At the rear of a robot's forearm a motor pinion (30 teeth, module 2, 90 mm to the side) drives this wheel at half its speed, and the wheel turns a long splined shaft that runs to the tool. From the rear face of its first bearing (30 × 42 × 7 mm), the pinion's teeth lie from 14 to 32 mm and a second bearing (30 × 47 × 9 mm) from 38 to 47 mm; a wave spring pushes the first bearing forward, and that push must pass through the wheel to the second. The shaft enters from the front with an 18-tooth, module 1, 25° spline 28 mm long, and must slide in after the wheel is fitted. Peak torque is 64 N m, at up to 2,000 rpm in grease; no gear grinder is available, and 1,500 are needed a year.

Half the pinion's speed means 60 teeth, so the wheel has a 120 mm pitch circle and an 18 mm face. It runs between its two bearings, so the 1.07 kN tooth force doesn't overhang.

Both 30 mm seats are ground. Shoulders of 34 and 35 mm stand against the inner rings and pass the wave spring's push from one bearing to the other.

The spline is broached right through the 47 mm length. A through broach needs no relief groove, and the shaft can slide in later. At 64 N m the flanks carry 7.1 kN on 18 × 2 × 28 mm, about 7 MPa. Nearly 5 mm of steel remains between spline and bearing seat.

The wheel is turned and hobbed from 16MnCr5, carburised and superfinished. Each tooth is thinned by 0.14 mm: 0.10 mm for backlash, and 0.04 mm for growth in the quench, as no grinding follows to correct it.

The part in CadQuery (millimetres):

```python
"""J6 wheel."""

import math
import cadquery as cq


def polar(radius, angle):
    return radius * math.cos(math.radians(angle)), radius * math.sin(math.radians(angle))


LEAD_IN = 0.5
FIT = 0.015
QUENCH_ROOM = 0.04
WRIST_MODULE = 2
WHEEL_TEETH = 60
GEAR_W = 18
GEAR_START = 14
WHEEL_LENGTH = 47
SPLINE_TEETH = 18
SPLINE_ANGLE = 25


def gap_angle(module, teeth, radius, pressure, backlash):
    """Half the angle of an involute tooth gap at a radius, in degrees."""
    pitch, alpha = module * teeth / 2, math.radians(pressure)
    roll = math.acos(min(pitch * math.cos(alpha) / radius, 1))
    return math.degrees(math.pi / 2 / teeth + backlash / 2 / pitch + math.tan(roll) - roll - math.tan(alpha) + alpha)


def backlash(module):
    """What each tooth is thinned by. Spur gears stand on fixed centres, and get room for their growth in the quench."""
    return 0.05 * module + QUENCH_ROOM * (module == WRIST_MODULE)


def tooth_gaps(module, teeth, start, end, pressure=20):
    """The gaps between involute teeth about Z, with a gap on +X."""
    pitch = module * teeth / 2
    flank = [polar(r, gap_angle(module, teeth, r, pressure, backlash(module))) for r in (pitch - 0.9 * module, pitch, pitch + 1.2 * module)]
    root = pitch - 1.25 * module, 0.08 * module
    low = [(x, -y) for x, y in (root, *flank)]
    gap = (
        cq.Workplane("XY", origin=(0, 0, start))
        .moveTo(*flank[2])
        .threePointArc(flank[1], flank[0])
        .radiusArc(root, -0.45 * module)
        .lineTo(*low[0])
        .radiusArc(low[1], -0.45 * module)
        .threePointArc(low[2], low[3])
        .close()
        .extrude(end - start)
        .val()
    )
    return cq.Workplane("XY").polarArray(0, 0, 360, teeth).eachpoint(lambda loc: gap.moved(loc))


def spline_bore(teeth):
    """The outline of the broach for a module 1 spline."""
    pitch = teeth / 2
    flank = [(r, gap_angle(1, teeth, r, SPLINE_ANGLE, -backlash(1))) for r in (pitch - 1.05, pitch, pitch + 1.1)]
    return [polar(r, 360 * k / teeth + side * a) for k in range(teeth) for side in (-1, 1) for r, a in flank[::side]]


def disc(diameter, start, end):
    return cq.Workplane("XY", origin=(0, 0, start)).circle(diameter / 2).extrude(end - start)


# Bearing seats, shoulders and gear rim, with a lead-in on every outer corner
wheel = (
    disc(30 + FIT, 0, WHEEL_LENGTH).edges("%CIRCLE").chamfer(LEAD_IN)
    .union(disc(34, 7, GEAR_START).edges("<Z").chamfer(LEAD_IN))
    .union(disc(124, GEAR_START, GEAR_START + GEAR_W).edges("%CIRCLE").chamfer(LEAD_IN))
    .union(disc(35, GEAR_START + GEAR_W, 38).edges(">Z").chamfer(LEAD_IN))
)

# Splined bore
wheel = (
    wheel.cut(disc(16, 0, WHEEL_LENGTH))
    .edges(cq.selectors.RadiusNthSelector(0))
    .chamfer(LEAD_IN)
)
wheel = wheel.cut(cq.Workplane("XY").polyline(spline_bore(SPLINE_TEETH)).close().extrude(WHEEL_LENGTH))

# Gear teeth
wheel = wheel.cut(tooth_gaps(WRIST_MODULE, WHEEL_TEETH, GEAR_START, GEAR_START + GEAR_W))

result = wheel
```
